This bracket closes the front of a 42 mm square servo motor, centres it on the machine and carries the fixed shaft bearing. Measure from the mounting face, z rearward.

- Machine: 22 h7 pilot, 2 mm high; M3 screws on a 48 mm circle at 45°.
- Shaft: 8 mm; its snap ring sweeps 12.5 mm diameter at z 0.7 to 1.5.
- Bearing: 19 x 6 mm, from z 1.5. A 30 mm plate clamps it at z 7.5, with three M2 x 5 screws on radius 12.3 at 30°, 150° and 270°.
- Housing tube: starts at z 7, bore 37.6, sealed by a 36 x 1 O-ring. Resin inside it starts at z 10.5.
- Four M3 tie bolts, radius 21.6, at 32° and every 90°, end at z 1.

Loads: 92 N across the bearing, 58 N along the shaft, 0.95 Nm. The joint is IP65. We need 60,000 a year.

Pilot, bearing seat and spigot must run true to each other, while the rest only has to be stiff. At 60,000 a year that suits an A380 die casting with 0.4 mm of stock on the turned faces. The flange's sides have 1.5° of draft.

The face round the bearing is cut at z 7.3, so a 6 mm bearing stands 0.2 mm proud and the plate clamps the ring, not the casting. The shoulder is bored 15.5 mm, which clears the snap ring and still supports the outer ring. The shaft hole is 8.8 mm.

The spigot is 37.57 mm across and ends at z 10.2, 0.3 mm short of the resin. Its groove has a 36 mm floor, which leaves the 1 mm O-ring 0.8 mm, a 20% squeeze. Three pockets down to z 2.6 save metal round the bearing's 2.3 mm wall. The 4 mm ribs between them hold the plate's screws. The tie bolts get 6 mm of thread in the flange.

The part in build123d (millimetres):

```python
"""Front bracket."""

from math import cos, radians, sin, tan
from build123d import *

FLANGE, FLANGE_R, FLANGE_T, FLANGE_EDGE, FLANGE_DRAFT = 42, 3.5, 7, 0.4, 1.5
PILOT_D, PILOT_H, PILOT_DISH_D, PILOT_DISH = 22, 2, 18, 0.25
MOUNT_R, MOUNT_D = 24, 3.4
RECESS_R, RECESS_DEPTH = 21.5, 2
SHAFT_HOLE_D = 8.8
BOLT_R = 21.6
TIE_ANGLE = 32
STOCK = 0.4
DRAFT_IN = 5
ROOT_R = 0.5
LEAD_IN = 0.3
SLIP = 0.03
TAP_DRILL = {2: 1.6, 2.5: 2.05, 3: 2.5}
NECK_D = 37.6
SPIGOT_L = 3.2
GROOVE_W = 1.3
GROOVE_DEPTH = 0.8
GROOVE_LAND = 0.7
FRONT_BEARING = (8, 19, 6, 11.5)
S_FRONT_BEARING = 1.5
S_PLATE = S_FRONT_BEARING + FRONT_BEARING[2]
S_PLATE_FACE = S_PLATE - 0.2  # the narrowest outer ring of ISO 492, 5.88, still stands proud of the bracket, so that the plate clamps it
PLATE_SCREW_R = 12.3
PLATE_SCREW_ANGLE = 30
PLATE_TAP = 4.7
PLATE_DRILL = 5.4
SNAP_ROOM_D = 15.5
S_SNAP_ROOM = 0.2
FRONT_BOSS_R, FRONT_POCKET_R, FRONT_FLOOR = 11.8, 16.4, 2.6
POST_W = 4
LOW = (Align.CENTER, Align.CENTER, Align.MIN)


def polar(r, angle):
    return (r * cos(radians(angle)), r * sin(radians(angle)))


def ring_of(r, count, first):
    return [polar(r, first + k * 360 / count) for k in range(count)]


def slant(length, angle):
    return length * tan(radians(angle))


TIE_HOLES = ring_of(BOLT_R, 4, TIE_ANGLE)
MOUNT_HOLES, RECESSES = ring_of(MOUNT_R, 4, 45), ring_of(RECESS_R, 4, 45)
PLATE_HOLES = ring_of(PLATE_SCREW_R, 3, PLATE_SCREW_ANGLE)


def outline(points, plane=Plane.XY):
    with BuildSketch(plane) as sketch:
        with BuildLine():
            Polyline(*points, close=True)
        make_face()
    return sketch.sketch


def half_section(points):
    """Radius and height pairs, to revolve about z."""
    return outline(points, Plane.XZ)


def roots(part, *heights):
    """The inside corners that lie at these heights."""
    return [e for e in part.edges() if any(abs((e @ 0).Z - z) + abs((e @ 0.5).Z - z) < 0.01 for z in heights) and e.is_interior]


def drilling(thread, tapped, drilled):
    """A blind tapped hole that runs down from z = 0, with its mouth chamfer and the drill's point."""
    r, core = thread / 2, TAP_DRILL[thread] / 2
    with BuildPart() as hole:
        revolve(half_section([(0, 0), (r + 0.15, 0), (r, -0.15), (r, -tapped), (core, -tapped), (core, -drilled), (0, -drilled - slant(core, 20))]))
    return hole.part


def front_casting():
    """The front bracket as it leaves the die, which parts at the flange's front edge."""
    top = FLANGE_T + SPIGOT_L
    seat = FRONT_BEARING[1] / 2 - STOCK
    with BuildPart() as casting:
        with BuildSketch(Plane.XY.offset(-STOCK)):
            RectangleRounded(FLANGE, FLANGE, FLANGE_R)
        extrude(amount=FLANGE_T + 2 * STOCK, taper=FLANGE_DRAFT)
        for end in (0, -1):
            chamfer(casting.faces().sort_by(Axis.Z)[end].edges(), FLANGE_EDGE + STOCK)
        revolve(half_section([(0, 0), (PILOT_D / 2 + 0.6, 0), (PILOT_D / 2 + STOCK, -PILOT_H - STOCK), (0, -PILOT_H - STOCK)]))
        revolve(half_section([(0, FLANGE_T), (NECK_D / 2 + 0.6, FLANGE_T), (NECK_D / 2 + STOCK, top + STOCK), (0, top + STOCK)]))
        revolve(half_section([(0, S_PLATE + STOCK), (FRONT_POCKET_R, S_PLATE + STOCK), (FRONT_POCKET_R + 0.3, top + STOCK), (0, top + STOCK)]), mode=Mode.SUBTRACT)
        # three pockets between the screw ribs
        with BuildSketch(Plane.XY.offset(S_PLATE + STOCK)) as pockets:
            Circle(FRONT_POCKET_R)
            Circle(FRONT_BOSS_R, mode=Mode.SUBTRACT)
            with PolarLocations(FRONT_POCKET_R - 2, 3, PLATE_SCREW_ANGLE):
                Rectangle(8, POST_W, mode=Mode.SUBTRACT)
            fillet(pockets.vertices(), 1.5)
        extrude(amount=FRONT_FLOOR - S_PLATE - STOCK, taper=DRAFT_IN, mode=Mode.SUBTRACT)
        revolve(half_section([(0, -PILOT_H - STOCK), (SHAFT_HOLE_D / 2 - 0.7, -PILOT_H - STOCK), (SHAFT_HOLE_D / 2 - STOCK, S_SNAP_ROOM + STOCK), (SNAP_ROOM_D / 2 - 0.6, S_SNAP_ROOM + STOCK),
                              (SNAP_ROOM_D / 2 - STOCK, S_FRONT_BEARING + STOCK), (seat - STOCK, S_FRONT_BEARING + STOCK), (seat, S_PLATE + STOCK), (0, S_PLATE + STOCK)]), mode=Mode.SUBTRACT)
        fillet(roots(casting, -STOCK, S_SNAP_ROOM + STOCK, S_FRONT_BEARING + STOCK, FRONT_FLOOR, FLANGE_T + STOCK), ROOT_R)
    return casting.part


def spigot(radius, way):
    """The turned outside of a spigot, from its shoulder at z = 0, with the O-ring's groove."""
    floor = radius + SLIP / 2 - GROOVE_DEPTH
    steps = [(radius, 0), (radius, GROOVE_LAND), (floor, GROOVE_LAND), (floor, GROOVE_LAND + GROOVE_W), (radius, GROOVE_LAND + GROOVE_W), (radius, SPIGOT_L - LEAD_IN), (radius - LEAD_IN, SPIGOT_L)]
    return [(r, way * z) for r, z in steps]


pilot, seat, far = PILOT_D / 2 - 0.005, FRONT_BEARING[1] / 2, FLANGE
with BuildPart() as bracket:
    add(front_casting())
    # turned from the front: flange face, pilot, dish, shaft hole
    revolve(half_section([(far, 0), (pilot, 0), (pilot, 0.5 - PILOT_H), (pilot - 0.5, -PILOT_H), (PILOT_DISH_D / 2 + PILOT_DISH, -PILOT_H), (PILOT_DISH_D / 2, PILOT_DISH - PILOT_H),
                          (SHAFT_HOLE_D / 2, PILOT_DISH - PILOT_H), (SHAFT_HOLE_D / 2, 1), (0, 1), (0, -5), (far, -5)]), mode=Mode.SUBTRACT)
    # turned from the rear: joint face, spigot, plate face, bearing seat
    revolve(half_section([(far, FLANGE_T), *[(r, FLANGE_T + z) for r, z in spigot((NECK_D - SLIP) / 2, 1)], (FRONT_POCKET_R + STOCK, FLANGE_T + SPIGOT_L), (FRONT_POCKET_R + STOCK, S_PLATE_FACE),
                          (seat + LEAD_IN, S_PLATE_FACE), (seat, S_PLATE_FACE - LEAD_IN), (seat, S_FRONT_BEARING), (SNAP_ROOM_D / 2, S_FRONT_BEARING), (SNAP_ROOM_D / 2, S_SNAP_ROOM), (0, S_SNAP_ROOM), (0, 15), (far, 15)]), mode=Mode.SUBTRACT)
    with Locations(*MOUNT_HOLES):
        Hole(MOUNT_D / 2)
    with Locations(*RECESSES):
        Hole(MOUNT_D / 2, RECESS_DEPTH)
    with Locations(*TIE_HOLES):
        Hole(3 / 2)
        Cone(MOUNT_D / 2, 3 / 2, MOUNT_D / 2 - 3 / 2, align=LOW, mode=Mode.SUBTRACT)
    with Locations(*[(x, y, S_PLATE_FACE) for x, y in PLATE_HOLES]):
        add(drilling(2, PLATE_TAP, PLATE_DRILL), mode=Mode.SUBTRACT)

result = bracket.part
```
